Once oil has been taken out of it, compressed R-508B in a freezer's second stage goes on to the heat exchanger where it condenses; this line carries the gas, near room temperature and at up to 24 bar. Positions are x/y/z in mm from the centreline, the cabinet's front and the ground: the oil separator's socket has its mouth at 40/490/300 and the exchanger's at -130/740/260, both facing up, 10 mm deep and made for 9.5 mm tube. Both vessels are fixed to the deck, a 6 mm tube crosses above at z 395, and 3,000 lines are needed each year.

The gas is not cold, so the line needs no insulation and can take a tight bend. I use 9.5 × 0.7 mm copper tube bent to a 20 mm radius, about two diameters.

It rises from the separator, crosses 302 mm in one straight diagonal, and drops into the exchanger. Going straight between the two sockets keeps it to two bends and about 475 mm of tube. Neither vessel moves, so it needs no loop for flexing.

The diagonal runs at z 365. That leaves 22 mm between its upper side and the tube that crosses above. It also leaves 45 mm of straight tube over the separator's mouth and 85 mm over the exchanger's, so both ends enter their sockets squarely and a torch can reach round them.

At 24 bar the wall sees 2.4 × 8.1 / 1.4 = 14 MPa, low for copper even when brazing has softened it.

The part in build123d (millimetres):

```python
"""Second gas line. The origin is the middle of its end in the oil separator's socket, at 40/490/290 from the brief's datum; the axes run the same way."""

from math import cos, radians
from build123d import *

WIDTH, HEIGHT = 1030, 1980
DEPTH = 820
CLEARANCE, DECK_TOP = 75, 435
WALL = 135
SKIN = 1
SIDE, CAB_H, MID = WIDTH / 2, HEIGHT - DECK_TOP, (HEIGHT + DECK_TOP) / 2
ROOM_X, ROOM_Y, ROOM_H = SIDE - WALL, DEPTH - WALL, CAB_H - 2 * WALL
GAP = 20
DOOR_T = 105
FRONT = -GAP - DOOR_T
GUARD_Z = 640
CONSOLE_X = -290
CONSOLE_Z = 1267
TIERS = (208, 170, 178)
DECK_FRONT = -55
FLOOR_T = 3
FLOOR = CLEARANCE + FLOOR_T
COIL_X, COIL_Z, PLENUM = 275, 260, 130
PASSES = 8
PASS_PITCH = 36
COIL_Y = DECK_FRONT + PLENUM / 2
TUBE_END = COIL_X - 205
COLLARS = [PASS_PITCH * (PASSES / 2 - 0.25 - k) for k in range(PASSES)]
ROWS = [(COIL_Y + row * PASS_PITCH * cos(radians(30)), up) for row, up in ((1, 1), (0, -1), (-1, 1))]  # the middle row is turned over, which staggers it
PASS_AT = [(y, COIL_Z + up * z) for y, up in ROWS for z in COLLARS]  # the gas runs against the air
LARGE, MEDIUM, SMALL, CAPILLARY, CONDUIT = (9.5, 0.7, 20), (8, 0.7, 18), (6, 0.7, 18), (2.2, 0.6, 30), (12, 1, 30)  # d, wall, bend
COLD = (*LARGE[:2], 30)  # wider bends for the lagging
WIDE_CAPILLARY = (CAPILLARY[0], 0.5, CAPILLARY[2])  # stage one carries the heat of stage two's compressor as well
SOCKET = 10
FOOT_H = 30
COMPRESSORS, ACCUMULATORS, DRIERS = ((300, 310), (300, 640)), ((-30, 370, FOOT_H), (40, 750, FOOT_H)), ((-200, 60), (-370, 640))
SEPARATOR, EXCHANGER, TANK, RISER, LOOP_IN = (60, 490), (-180, 660), (-150, 300), (-300, 755), (-60, 60)
DRIER_TOP = 330
DRIER_L = 110
REDUCER_TOP = 310
REDUCER_L = 30
TEE_ARM, LIQUID_X, SPIRAL_W = 20, -130, 70
WRAP_FRONT, WRAP_Z, COIL_END = 120, [1680 - 140 * k for k in range(8)], 40
SUCTION, OIL_IN, DISCHARGE = (-50, 25, 262), (-50, -25, 262), (-150, 0, 122)
ACC_IN, ACC_OUT, ACC_SPARE = (-25, 0, 182), (25, 0, 182), (0, -25, 182)
SEP_IN, SEP_OUT, SEP_OIL, TANK_PORT = (-65, 0, 122), (-20, 0, 222), (20, 0, 222), (0, 0, 252)
BOIL_IN, BOIL_OUT, GAS_IN, LIQUID_OUT = (-50, -80, 182), (50, -80, 182), (50, 80, 182), (-50, 80, 182)
RIGHT, LEFT, BACK, FORE, UP, DOWN = (1, 0, 0), (-1, 0, 0), (0, 1, 0), (0, -1, 0), (0, 0, 1), (0, 0, -1)
CUT = Mode.SUBTRACT


def at(x, y, z, way=UP, across=None):
    """A place whose z points along way and whose x points along across."""
    return Plane((x, y, z), across or (BACK if way[0] else RIGHT), way).location


def port(vessel, mouth, way=UP):
    """Where a tube ends in a vessel's socket."""
    return tuple(Vector(0, 0, FLOOR) + Vector(vessel) + Vector(mouth) - Vector(way) * SOCKET)


def arch(start, end, top, *via):
    return [start, *[(*point[:2], top) for point in (start, *via, end)], end]


def conduit(first, second, depths):
    """Each end stands through a hole in a skin, which holds it while the foam rises."""
    return CONDUIT, [tuple((place * Pos(Z=-z)).position) for place, z in zip((first, first, second, second), (-SKIN, *depths, -SKIN))]


def wraps(size, *passes):
    """To and fro on the liner's three walls."""
    x, y = ROOM_X + SKIN + size[0] / 2, ROOM_Y + SKIN + size[0] / 2
    return [(*point, WRAP_Z[k]) for k in passes for point in [(x, WRAP_FRONT), (x, y), (-x, y), (-x, WRAP_FRONT)][::(-1) ** k]]


def raised(point, by):
    return (*point[:2], point[2] + by)


def spiral(drier, hand, turns):
    """Down from a drier and round a falling coil, which it leaves toward the back."""
    x, y = drier
    ring = [(x, y), (x + hand * SPIRAL_W, y), (x + hand * SPIRAL_W, y + SPIRAL_W), (x, y + SPIRAL_W)]
    return [(x, y, DRIER_TOP - DRIER_L + SOCKET), *[(*ring[k % 4], 175 - k) for k in range(4 * turns + 2)]]


BEZEL, PANEL, HOOD = [at(CONSOLE_X, FRONT, CONSOLE_Z + sum(TIERS[:k]) + h / 2, FORE) for k, h in enumerate(TIERS)]
TEE = at(*LOOP_IN, DRIER_TOP - TEE_ARM)
GROMMET_Y, GROMMET_Z, CABLE_X, CABLE_Y, PROBE_X = (120, -75), 1700, 465, 230, -440
GROMMETS = [*[at(SIDE, y, GROMMET_Z, RIGHT) for y in GROMMET_Y], PANEL * Pos(135, 10), at(CABLE_X, CABLE_Y, DECK_TOP, DOWN)]
PROBE_SEALS = [at(-ROOM_X, 330, GUARD_Z, RIGHT), at(PROBE_X, 140, DECK_TOP, DOWN)]
WRAP_TOP, UPPER, LOWER = MID + ROOM_H / 2 + SKIN + MEDIUM[0] / 2, wraps(LARGE, 0, 1, 2), wraps(LARGE, 5, 6, 7)[:-2]
TAIL, INLETS = port(ACCUMULATORS[1], ACC_IN), [port(spot, SUCTION) for spot in COMPRESSORS]
LOOP_X, LOOP_Y, LOOP_LOW, LOOP_HIGH = SIDE - 28, SKIN + LARGE[0] / 2, DECK_TOP + 28, HEIGHT - 28
TUBES = {
    # the evaporator: the bender takes 6 m, so it is four lengths whose ends slide into each other
    "Ceiling coil": (MEDIUM, [
        (*RISER, REDUCER_TOP - SOCKET), (*RISER, WRAP_TOP),
        *[(x, WRAP_FRONT + y, WRAP_TOP) for x, y in ((RISER[0], 0), (-50, 0), (-50, 480), (200, 480), (200, 0), (410, 0))],
        (410, WRAP_FRONT, WRAP_TOP - 42), (*UPPER[0][:2], WRAP_TOP - 76), raised(UPPER[0], COIL_END - SOCKET)]),
    "Wall coil": (LARGE, [raised(UPPER[0], COIL_END), *UPPER, raised(UPPER[-1], -COIL_END)]),
    "Middle coil": (MEDIUM, [raised(UPPER[-1], SOCKET - COIL_END), *wraps(MEDIUM, 3, 4), raised(LOWER[0], COIL_END - SOCKET)]),
    "Bottom coil": (LARGE, [raised(LOWER[0], COIL_END), *LOWER, (TAIL[0], *LOWER[-1][1:]), (*TAIL[:2], WRAP_Z[-1]), TAIL]),
    "Frame loop": (LARGE, [  # warm liquid keeps the gasket's seat dry
        (*LOOP_IN, DRIER_TOP - SOCKET), (*LOOP_IN, LOOP_LOW),
        *[(x, LOOP_Y, z) for x, z in ((LOOP_IN[0], LOOP_LOW), (LOOP_X, LOOP_LOW), (LOOP_X, LOOP_HIGH), (-LOOP_X, LOOP_HIGH), (-LOOP_X, LOOP_LOW), (DRIERS[0][0], LOOP_LOW))],
        (*DRIERS[0], LOOP_LOW), (*DRIERS[0], DRIER_TOP - SOCKET)]),
    "First discharge": (MEDIUM, [port(COMPRESSORS[0], DISCHARGE, LEFT), (15, COMPRESSORS[0][1], FLOOR + DISCHARGE[2]), (15, COMPRESSORS[0][1], PASS_AT[0][1]),
                                 (15, *PASS_AT[0]), (TUBE_END + SOCKET, *PASS_AT[0])]),
    "First liquid line": (MEDIUM, [(TUBE_END + SOCKET, *PASS_AT[-1]), (LIQUID_X, *PASS_AT[-1]), *[(x, y, TEE.position.Z) for x, y in (
        (LIQUID_X, PASS_AT[-1][0]), (LIQUID_X, LOOP_IN[1]), (LOOP_IN[0] - TEE_ARM + SOCKET, LOOP_IN[1]))]]),
    "First capillary": (WIDE_CAPILLARY, [*spiral(DRIERS[0], -1, 6), *arch((DRIERS[0][0] - SPIRAL_W, 500, 150), port(EXCHANGER, BOIL_IN), 305)]),
    "First return": (COLD, arch(port(EXCHANGER, BOIL_OUT), port(ACCUMULATORS[0], ACC_IN), 345)),
    # loops in the suction and oil lines take up the compressors' rocking
    "First suction": (COLD, arch(port(ACCUMULATORS[0], ACC_OUT), INLETS[0], 395, (90, ACCUMULATORS[0][1]), (90, 185), (170, 185), (170, INLETS[0][1]))),
    "Second discharge": (MEDIUM, [  # its loop before the rear vents is the desuperheater
        port(COMPRESSORS[1], DISCHARGE, LEFT), *[(x, y, FLOOR + DISCHARGE[2]) for x, y in ((120, COMPRESSORS[1][1]), (120, 795), (460, 795))],
        *[(x, y, 140) for x, y in ((460, 795), (120, 795), (120, 600), (-50, 600))],
        *[(-50, y, FLOOR + SEP_IN[2]) for y in (600, SEPARATOR[1])], port(SEPARATOR, SEP_IN, LEFT)]),
    "Second gas line": (LARGE, arch(port(SEPARATOR, SEP_OUT), port(EXCHANGER, GAS_IN), 365)),
    "Second liquid line": (COLD, arch(port(EXCHANGER, LIQUID_OUT), (*DRIERS[1], DRIER_TOP - SOCKET), 380)),
    "Second capillary": (CAPILLARY, [*spiral(DRIERS[1], 1, 6), (*RISER, 150), (*RISER, REDUCER_TOP - REDUCER_L + SOCKET)]),
    "Second suction": (COLD, arch(port(ACCUMULATORS[1], ACC_OUT), INLETS[1], 395, (430, ACCUMULATORS[1][1]), (430, 540), (330, 540), (330, INLETS[1][1]))),
    "Oil return": (SMALL, arch(port(SEPARATOR, SEP_OIL), port(COMPRESSORS[1], OIL_IN), 390, (SEPARATOR[0] + SEP_OIL[0], 430), (INLETS[1][0], 430))),
    "Tank line": (SMALL, arch(port(TANK, TANK_PORT), port(ACCUMULATORS[1], ACC_SPARE), 395)),
    "Cabinet conduit": conduit(GROMMETS[3], GROMMETS[0], (GROMMET_Z - DECK_TOP, SIDE - CABLE_X)),
    "Door conduit": conduit(*GROMMETS[1:3], (100, GROMMET_Y[1] - FRONT)),
    "Probe conduit": conduit(*PROBE_SEALS, (-ROOM_X - PROBE_X, 60)),
}


def bent_tube(size, points):
    d, wall, radius = size
    with BuildPart() as tube:
        with BuildLine() as path:
            FilletPolyline(*[Vector(p) - Vector(points[0]) for p in points], radius=radius)
        with BuildSketch(Plane((0, 0, 0), z_dir=Vector(points[1]) - Vector(points[0]))):
            Circle(d / 2)
            if wall:
                Circle(d / 2 - wall, mode=CUT)
        sweep(path=path.wire())
    return tube.part


result = bent_tube(*TUBES['Second gas line'])
```
